A cover is wanted for the open side of a robot's forearm, over a motor and a cable connector that a technician must reach. Measured along the link from the elbow axis and in height from the link's own axis, the opening runs from 167 mm ahead to a wall 37 mm behind, and is 59 mm high; a 1.5 mm wall cuts the upper rear corner at 45°, its outer face running from 15.5 mm behind and 28 mm up to 38.5 mm behind and 5 mm up. M3 threads wait 149 mm ahead at 24.5 mm above and below, and 32 mm behind at 3 and 23 mm below. They lie in faces 1.5 mm inside the walls' edges, as does a cross plate 72 to 76 mm ahead. No wall closes the front end, and the lower wall stops 40 mm ahead; from there back, a floor's edge lies level with those faces. All surfaces carry about 0.08 mm of powder coat. The elbow lifts its weight; 20 a year.

The cover keeps fingers and dust out and bears no load, so it should be light and quick to take off. A flat laser-cut sheet of 5052-H32 needs no bends here, because the screw faces and the cross plate already support it from behind.

At 1 mm it weighs about 30 g and lies 0.5 mm below the walls' edges, so no edge catches a sleeve where a wall stands beside it. At the front end and along the last 77 mm of the lower edge there is none: there the sheet's edge stands 1 mm proud, and its outer corner, still square in the model, must be rounded to 0.5 mm before coating. It is 203 mm long and 58.2 mm high.

I leave 0.4 mm to the walls, and end the sheet as far short of the link's open front. Two coats use up 0.16 mm of that, and the rest lets it drop in without scraping the paint. The two corners at the ends of the slope are rounded to 1.5 mm. The four holes for the M3 screws are 4 mm, because welded threads can easily stray by 0.3 mm. The coat would narrow the usual 3.4 mm hole to 3.24 mm and leave only 0.12 mm a side; at 4 mm, 0.42 mm a side is left once coated. A button head, 5.7 mm across, still laps the hole by 0.5 mm where the screw sits hard to one side.

CAD program (build123d, mm):

```python
"""Rear forearm cover. y runs backward from the elbow axis, so what lies ahead is negative; x and z are from the link's axis, and the outside faces -x."""

import math
from build123d import *

ELBOW_OFFSET = 72  # elbow axis to forearm axis
SHEET, BEND_R = 1.5, 1.5  # the walls' gauge, and the inside of their bends
BEND_OUT = BEND_R + SHEET
COVER_T, COVER_PLAY = 1, 0.4  # the cover's gauge; a side, where a coated cover lies between coated walls
COVER_HOLE = 4  # for M3: wide enough, once coated, for welded threads that stray
FORE = 62
FORE_REAR, FORE_CHAMFER, SEAM = 38.5, 23, (-167, -169)
EAR_TAIL = 38
EAR_CHAMFER = 9.5
LINK_LUG = 10
REAR_LUG_Z = -3
J4_FACE_Y = -72
J4_SEAT_T = 12
J4_HOUSING_FROM = 62
J4_HOUSING_STEP = 21
ROOM = FORE / 2 - SHEET  # half the inside of the forearm
X, Y, Z = Vector(1, 0, 0), Vector(0, 1, 0), Vector(0, 0, 1)
CUT = Mode.SUBTRACT
HANGING = (Align.CENTER, Align.CENTER, Align.MAX)


def at(x, y, z, out=Z, across=None):
    """A place whose z points out of the work: the way a screw's head faces."""
    return Location(Plane((x, y, z), x_dir=across or (Y if abs(out.X) > 0.9 else X), z_dir=out))


def moved_by(places, distance):
    """The same places, each shifted along its own z."""
    return [place * Pos(0, 0, distance) for place in places]


LUG_Z = ROOM - LINK_LUG / 2  # of a lug that lies on a flange
J4_SEAT_Y = J4_FACE_Y - J4_HOUSING_FROM - J4_HOUSING_STEP  # front of the block that holds the front pair of threads
J4_HOUSING_Y = J4_SEAT_Y + J4_SEAT_T / 2
SEAT_COVER_HOLES = [at(-ROOM, J4_HOUSING_Y, side * LUG_Z, -X) for side in (-1, 1)]
REAR_LUGS = [at(-ROOM, FORE_REAR - SHEET - LINK_LUG / 2, z, -X) for z in (SHEET - LUG_Z, REAR_LUG_Z)]
REAR_COVER_HOLES = SEAT_COVER_HOLES + REAR_LUGS


def holes(places, d, depth):
    with Locations(*places):
        Cylinder(d / 2, depth, align=HANGING, mode=CUT)


def inside_of(outline, x, play=0):
    """The room, in y and z, within a sheet that is folded along an outline."""
    with BuildSketch(Plane.YZ.offset(x)) as room:
        Polygon(*outline, align=None)
        offset(amount=-SHEET - play, kind=Kind.INTERSECTION)
        fillet([vertex for vertex in room.vertices() if any(math.dist(tuple(vertex)[:2], corner) < 1.2 * (SHEET + play) for corner in outline)], BEND_R)
    return room.sketch


FLAT_HALF = FORE / 2 - BEND_OUT  # of the forearm's web, between its bends
RIM_LINE = [  # y and z
    (FORE_REAR - FORE_CHAMFER - BEND_R, ROOM), (FORE_REAR, FLAT_HALF - FORE_CHAMFER), (FORE_REAR, EAR_CHAMFER - ELBOW_OFFSET - EAR_TAIL),
    (FORE_REAR - EAR_CHAMFER, -ELBOW_OFFSET - EAR_TAIL), (EAR_CHAMFER - FORE_REAR, -ELBOW_OFFSET - EAR_TAIL),
    (-FORE_REAR, EAR_CHAMFER - ELBOW_OFFSET - EAR_TAIL), (-FORE_REAR, -ROOM)]
RIM_TOP = (FORE_REAR - FORE_CHAMFER, FLAT_HALF)  # where the web's chamfer meets its upper bend

with BuildPart() as cover:
    outline = [(SEAM[0] - SHEET, FORE / 2), (RIM_TOP[0] - BEND_OUT, FORE / 2), RIM_LINE[1], (FORE_REAR, -FORE / 2), (SEAM[0] - SHEET, -FORE / 2)]
    extrude(inside_of(outline, -ROOM - COVER_T, COVER_PLAY), COVER_T)
    holes(moved_by(REAR_COVER_HOLES, COVER_T), COVER_HOLE, COVER_T)

result = cover.part
```
